- Keeps a 200 N pull on a charger's outgoing cable from reaching its terminals.
- Cable: 16 mm across, polyurethane jacket, seven cores. It runs straight through.
- Datum: the cable's axis. A fixed saddle of 16 mm bore supports the cable from one side.
- Two bosses stand 13 mm to each side of the axis. Their faces lie 2 mm past the axis, on the grip's side.
- Screws: 2.9 x 13 mm, heads 5.5 mm across, driven square to the cable.
- A cable gland ends 7.9 mm below the screws' line, measured along the cable.
- Inside a sealed box that runs warm for hours; 20,000 a year.

Friction on a smooth jacket fades as the plastic relaxes, so I let the grip bite. Two teeth, 1.6 mm wide and 6 mm apart, press 2.4 mm into the jacket and hold by shape. Each takes 100 N; even over 10 mm of its width that is only about 6 MPa of shear at its root. Bending counts for more: the tooth is 2.6 mm high and its root 1.8 mm thick, so 100 N acting 1.4 mm from the root makes about 25 MPa. Warm, damp PA6 with 30% glass bears some 60 MPa, so the teeth hold.

Between the teeth the arch is bored 16.4 mm, so the rest of the jacket isn't crushed. The arch is 2.3 mm thick, and the screws would bend it open. A rib 3 mm wide therefore runs over its crown and makes it 8.8 mm deep there.

The flanges are 4 mm thick, which leaves 9 mm of each screw in its boss. Along the cable the grip is 9.6 mm long, so it clears the gland by about 3 mm.

Glass-filled PA6 stays stiff in the warmth, and a simple two-part mould forms it, teeth included.

The model, in build123d:

```python
"""Cord grip. The flanges sit on the bosses at z = 0; the cable's axis runs along y at z = -2."""

import math
from build123d import *

DRAFT = 1
CABLE_D = 16
CLAMP_X, CLAMP_T, CLAMP_SEAT, ARCH_D, ARCH_BORE = 13, 4, 2, 21, CABLE_D + 0.4  # screws from the axis, flanges' thickness, seat past the axis, arch outside and inside
TOOTH = 1.6
TOOTH_PITCH = 6
BITE = 2.4
UP = (Align.CENTER, Align.CENTER, Align.MIN)
CUT = Mode.SUBTRACT


def pegs(places, d, length, draft=DRAFT, mode=Mode.ADD):
    """Round bosses or cored holes, d across where they start; a negative draft widens them."""
    with Locations(*places):
        if draft:
            Cone(d / 2, d / 2 - length * math.tan(math.radians(draft)), length, align=UP, mode=mode)
        else:
            Cylinder(d / 2, length, align=UP, mode=mode)


def clamp_axis(lean):
    return Location((0, 0, -CLAMP_SEAT), (90 - lean, 0, 0)) * Pos(0, 0, -15)


lean = 0

axis = clamp_axis(lean)
with BuildPart() as p:
    pegs([axis], ARCH_D, 30, 0)
    Box(40, 12, CLAMP_T, align=UP)
    with BuildSketch():
        SlotOverall(2 * CLAMP_X + 8, TOOTH_PITCH + TOOTH + 2)
    extrude(amount=14, taper=DRAFT, mode=Mode.INTERSECT)
    with BuildSketch():
        SlotOverall(2 * CLAMP_X, 3)
    extrude(amount=15, taper=DRAFT)
    with BuildPart(mode=CUT):
        pegs([axis], ARCH_BORE, 30, 0)
        with BuildSketch(), GridLocations(0, TOOTH_PITCH, 1, 2):
            Rectangle(ARCH_D, TOOTH)
        extrude(amount=14, taper=-DRAFT, mode=CUT)
    pegs([axis * Pos(0, -BITE)], CABLE_D, 30, 0, CUT)
    pegs([(CLAMP_X, 0), (-CLAMP_X, 0)], 3.2, 14, 0, CUT)
    pegs([(CLAMP_X, 0, CLAMP_T), (-CLAMP_X, 0, CLAMP_T)], 6, 14, -DRAFT, CUT)

result = p.part
```
